The nose of a robotic mower runs on two swivelling castors, 40,000 a year. Design the piece that joins a castor's wheel to the chassis. It swivels endlessly and must fall 10 mm by its own weight when the nose is lifted.

Datum: swivel axis, floor level; x to the rear, y across. Two plain bushes of 8.07 mm bore guide it, at z = 106 to 116 and 146 to 156. A collar 8 mm tall sits under the lower one and takes the load. A ring magnet with an M4 screw goes on top and limits the fall at the upper bush.

The wheel is 80 mm across and 56 wide, with its centre at (22, 0, 40). Its 8.24 mm bore is 40 mm long. A collar 8 mm wide at one end of the bore and a 6 mm push-on cap at the other keep it in place. Wet grass; 120 N on one wheel in a jolt.

A fork would hold the wheel on both sides, but catches grass twice. One bent rod holds it from one side, and is pivot, arm and axle in one piece.

The rod is bright 304 stainless, 7.94 mm thick. In the bushes that leaves 0.13 mm, enough to fall freely when dirty. It has three right-angled bends of 10 mm radius. The level axle leg runs from y = -24.3 toward y = 39, where the rod turns up. It passes the wheel's side with 7 mm to spare, crosses over at z = 88, 4 mm above the tyre, and turns up on the swivel axis. Both collars sit on straight rod, as the bends end at z = 98 and y = 29.

In a jolt the side leg bends most: 120 N × 39 mm = 4.7 N m, or 95 MPa, under half the yield of 304.

The top is at z = 166, 10 mm above the upper bush, which is the fall. It is tapped M4 for the magnet's screw.

CAD program (CadQuery, mm):

```python
"""Castor stem."""

import cadquery as cq

TRAIL = 22
CASTOR_R = 40
CASTOR_DROP = 10
RIM_Z = 155  # 1 below the top of the upper bush
STEM_D = 7.94  # bright rod 5/16 inch, which falls freely through its bushes
STEM_BEND = 10
STEM_LEG = 39
STEM_KNEE = 88
STEM_END = 24.3
STEM_TOP = RIM_Z + 1 + CASTOR_DROP
STEM_PATH = [(TRAIL, -STEM_END, CASTOR_R), (TRAIL, STEM_LEG, CASTOR_R), (TRAIL, STEM_LEG, STEM_KNEE), (0, 0, STEM_KNEE), (0, 0, STEM_TOP)]
STEM_TAP, STEM_DRILL = 8, 10

path = cq.Wire.makePolygon([cq.Vector(*p) for p in STEM_PATH]).fillet(STEM_BEND)

stem = (
    cq.Workplane(cq.Plane(origin=STEM_PATH[0], xDir=(1, 0, 0), normal=(0, 1, 0)))
    .circle(STEM_D / 2)
    .sweep(path)
    .faces(">Z")
    .workplane(centerOption="CenterOfMass")
    .cboreHole(3.3, 4, STEM_TAP, STEM_DRILL)  # M4
)

result = stem
```
